Under the ceiling of a fuel pump's spring room, one part has to hold a rubber boot's rim in place, centre the main spring and guide the pull rod. Depths are measured down from the ceiling, on the rod's axis.

- Ceiling: flat, in a bore of 40.4 mm, with a 31 mm recess that holds the boot's rim and must be closed.
- Boot: hangs 10 mm down, within 23 mm diameter. The air under it must come and go freely.
- Main spring: 28 mm inside, 33 mm outside, pushing up with 90 to 133 N.
- Rod: 5.5 mm, pulled slightly to one side, with 6.9 mm of stroke up to 3,000 times a minute. It is entered from below.
- A shoulder on the rod rises to 17 mm depth.
- 120 °C, oil mist and petrol vapour. Yearly need: 30,000.

The three jobs fit one cup with a flange, injection moulded in glass-filled nylon (PA6-GF30), which lets the steel rod run in it without a separate bush.

The flange is 39.6 mm across and 1.5 mm thick. The spring presses it flat on the ceiling, and that closes the boot's recess. The cup hangs inside the spring: 26 mm outside at its floor and 26.8 mm at the top, in a 28 mm bore, so it centres the coils and has draft for the mould. Its floor lies 11 mm down, clear of the boot.

From the floor a guide runs 4 mm further, to 15 mm, and stays 2 mm clear of the rod's shoulder. Its bore is 5.8 mm, 0.15 mm a side on the rod, and widens at the bottom to lead the rod in. Three 3 mm holes in the floor let the boot breathe. Walls are about 1.5 mm throughout, so that it shrinks evenly.

CAD program (CadQuery, mm):

```python
"""Seal retainer."""

from math import atan2, cos, tan
import cadquery as cq

ROD_D = 5.5
HUB_Z = -8
RETAINER_T, GUIDE_D, GUIDE_L, BREATHER_D, BREATHER_R = 1.5, ROD_D + 0.3, 4, 3, 8
CUP_R, MOUTH_R, RIM_R = 11.5, 11.9, 19.8

# A cup that centres the main spring, shields the boot and guides the rod; holes let the boot breathe
bore, top = GUIDE_D / 2, HUB_Z - 3
lean = atan2(MOUTH_R - CUP_R, -top)
outer_cup_r = CUP_R + RETAINER_T / cos(lean) - RETAINER_T * tan(lean)
outer_mouth_r = MOUTH_R + RETAINER_T / cos(lean) - RETAINER_T * tan(lean)

retainer = (
    cq.Workplane("XZ")
    .polyline([
        (bore, top), (CUP_R, top), (MOUTH_R, 0), (RIM_R, 0),
        (RIM_R, -RETAINER_T), (outer_mouth_r, -RETAINER_T),
        (outer_cup_r, top - RETAINER_T), (bore, top - RETAINER_T),
    ])
    .close()
    .revolve(360, (0, 0, 0), (0, 1, 0))
)

# Rounded corners of the cup: radius of the corner's circle, radius of the rounding
for corner_r, bend_r in [
    (CUP_R, 1),
    (outer_cup_r, 1 + RETAINER_T),
    (MOUTH_R, RETAINER_T + 0.3),
    (outer_mouth_r, 0.3),
]:
    retainer = (
        retainer.edges("%CIRCLE")
        .filter(lambda e: abs(e.radius() - corner_r) < 1e-3)
        .fillet(bend_r)
    )

guide = (
    cq.Workplane("XZ")
    .polyline([
        (bore, top), (bore, top - GUIDE_L + 0.5), (bore + 0.4, top - GUIDE_L),
        (bore + RETAINER_T, top - GUIDE_L), (bore + RETAINER_T + 0.3, top),
    ])
    .close()
    .revolve(360, (0, 0, 0), (0, 1, 0))
)

breathers = (
    cq.Workplane("XY")
    .polarArray(BREATHER_R, 0, 360, 3)
    .circle(BREATHER_D / 2)
    .extrude(top - GUIDE_L)
)

result = retainer.union(guide).cut(breathers)
```
